We need 20,000 latches a year for the battery hatches of a bait boat. One wet finger must open each.

Datum: the latch's pivot axis at mid-length; x outboard, y along the axis, z up, mm. The hatch carries two fixed 2 mm pins, which stand out from its faces at y ±16.1 to ±20.5. The deck's catch is a rib with its underside at z -12.7, flat out to x 1, then chamfered at 45° to x 2.3. Behind it are openings at y 22 to 33 on both sides, x -4.1 to -0.1.

The latch lies in a pocket: y ±34.8, back at x -3.8, foot at z -17.2. The deck's side passes x 2.7 at z 1.3 and leans out 10° downward; stay flush with it. A finger hollow 25 wide lies behind and below the middle.

The hatch's seal lifts with 20 N at the latch. It swings 122° and must stay shut by itself.

Hooking under the rib, staying there and leaving room for a finger decide the shape. It is an ABS moulding, 68 mm long, with a 2.2 mm flap that continues the deck's side.

- A shelf 2.2 mm thick turns in under the rib. Even with 20 N at its nose, 6.3 mm from the flap, its 43 mm of length sees 20 x 6.3 / (43 x 2.2² / 6) = 3.6 MPa.
- Two beads, 0.55 mm high and 9 mm long, rise into the openings behind the rib. The seal's lift keeps them there, so no spring is needed.
- Each bead has a 45° ramp, which draws the hatch down as the latch is pushed in.
- Over the finger hollow the shelf is left out for 25 mm, so a fingertip gets behind the flap.
- Two ears, 4 mm wide, turn on the pins with 2.2 mm holes.

The model, in build123d:

```python
"""Latch. About its pins' axis; +x is outboard. Its ramp draws the hatch onto the gasket, which then holds two beads up behind the deck's rib."""

from math import radians, tan
from build123d import *

PORT, STARBOARD = 1, -1
SIDES = (PORT, STARBOARD)
DRAFT = 1
LEDGE = (156, 150)
CREASE = (151, 178)
LATCH = (148.3, 176.7)
LATCH_L = 68
LATCH_R = 2.7
LATCH_SPAN = 41
LATCH_EAR = 4
LATCH_T = 2.2
LATCH_TOP = 1.5
LATCH_DROP = 12.7
BEAD_H = 0.55
BEAD_X = (-0.4, -1.6, -1.8, -3.3)
BEAD_Y = (23, 32)
SCOOP_W = 25
PIN_FREE_D = 2.3


def polygon(points, radius=0):
    with BuildSketch() as sketch:
        Polygon(*points, align=None)
        if radius:
            fillet(sketch.vertices(), radius)
    return sketch.face()


def panel(x0, x1, y0, y1, radius=0):
    (x0, x1), (y0, y1) = sorted((x0, x1)), sorted((y0, y1))
    return polygon([(x0, y0), (x1, y0), (x1, y1), (x0, y1)], radius)


def drafted(face, start, end, draft=DRAFT, plane=Plane.XY):
    """A sketch extruded from start to end along the plane's normal; it narrows toward the end."""
    way = (0, 0, abs(end - start))
    solid = Solid.extrude_taper(face, way, draft) if draft else Solid.extrude(face, way)
    return plane.location * Pos(0, 0, start) * (solid if end > start else solid.mirror(Plane.XY))


def along_y(face, y0, y1, draft=0):
    """An x, z sketch extruded from y0 to y1."""
    return drafted(face, -y0, -y1, draft, Plane.XZ)


def along_x(face, x0, x1, draft=0):
    """A y, z sketch extruded from x0 to x1."""
    return drafted(face, x0, x1, draft, Plane.YZ)


def block(x0, x1, y0, y1, z0, z1):
    return drafted(panel(x0, x1, y0, y1), z0, z1, 0)


def rod(at, d, start, end, draft=0, plane=Plane.XY):
    """A round of diameter d at start, which narrows toward its end by the draft (or widens, if negative)."""
    base = Plane((*at[:2], start), z_dir=(0, 0, end - start))
    length = abs(end - start)
    solid = Solid.make_cone(d / 2, d / 2 - length * tan(radians(draft)), length, base) if draft else Solid.make_cylinder(d / 2, length, base)
    return plane.location * solid


def rod_y(at, d, y0, y1, draft=0):
    return rod(at, d, -y0, -y1, draft, Plane.XZ)


lean = (LEDGE[0] - CREASE[0]) / (CREASE[1] - LEDGE[1])
skin = lambda z: CREASE[0] - LATCH[0] + (CREASE[1] - LATCH[1] - z) * lean
top, foot, half, (back, crest, brow, nose) = -LATCH_R - 0.8, -LATCH_DROP - LATCH_T, LATCH_L / 2, BEAD_X
ramp = lambda x: -LATCH_DROP + BEAD_H + x - brow
flap = [(skin(-LATCH_TOP), -LATCH_TOP), (skin(-LATCH_TOP) - LATCH_T, -LATCH_TOP), (skin(-LATCH_DROP) - LATCH_T, 0.03 - LATCH_DROP), (brow - BEAD_H - 0.06, -0.06 - LATCH_DROP),
        (nose, ramp(nose)), (nose, foot + 0.1), (skin(foot), foot)]
bead = [(back + 0.2, -LATCH_DROP - 0.1), (crest, ramp(brow)), (brow, ramp(brow)), (nose, ramp(nose)), (back, ramp(nose))]
ear = [(skin(-0.5) - 0.4, -0.5), (0.6, -0.5), (0.6, top), (skin(top - 1) - LATCH_T, top - 1), (skin(top - 1), top - 1)]
with BuildPart() as latch:
    add([along_y(polygon(flap), -half, half), *(along_y(polygon(bead), *(end * y for y in BEAD_Y)) for end in SIDES)])
    add(along_x(panel(-half, half, foot - 2, 0), skin(foot), nose - 1, DRAFT), mode=Mode.INTERSECT)
    add(block(-5, 5, -LATCH_SPAN / 2, LATCH_SPAN / 2, top, 0), mode=Mode.SUBTRACT)
    # Over the scoop the hook is left out, so that a fingertip gets behind the flap
    add(along_x(panel(-SCOOP_W / 2, SCOOP_W / 2, foot - 1, -LATCH_DROP + 1), nose - 1, skin(-LATCH_DROP) - LATCH_T, DRAFT), mode=Mode.SUBTRACT)
    for end in SIDES:
        span = end * (LATCH_SPAN / 2 - LATCH_EAR), end * LATCH_SPAN / 2
        add([rod_y((0, 0), 2 * LATCH_R, *span), along_y(polygon(ear), *span)])
    add(rod_y((0, 0), PIN_FREE_D - 0.1, -half - 1, half + 1), mode=Mode.SUBTRACT)

result = latch.part
```
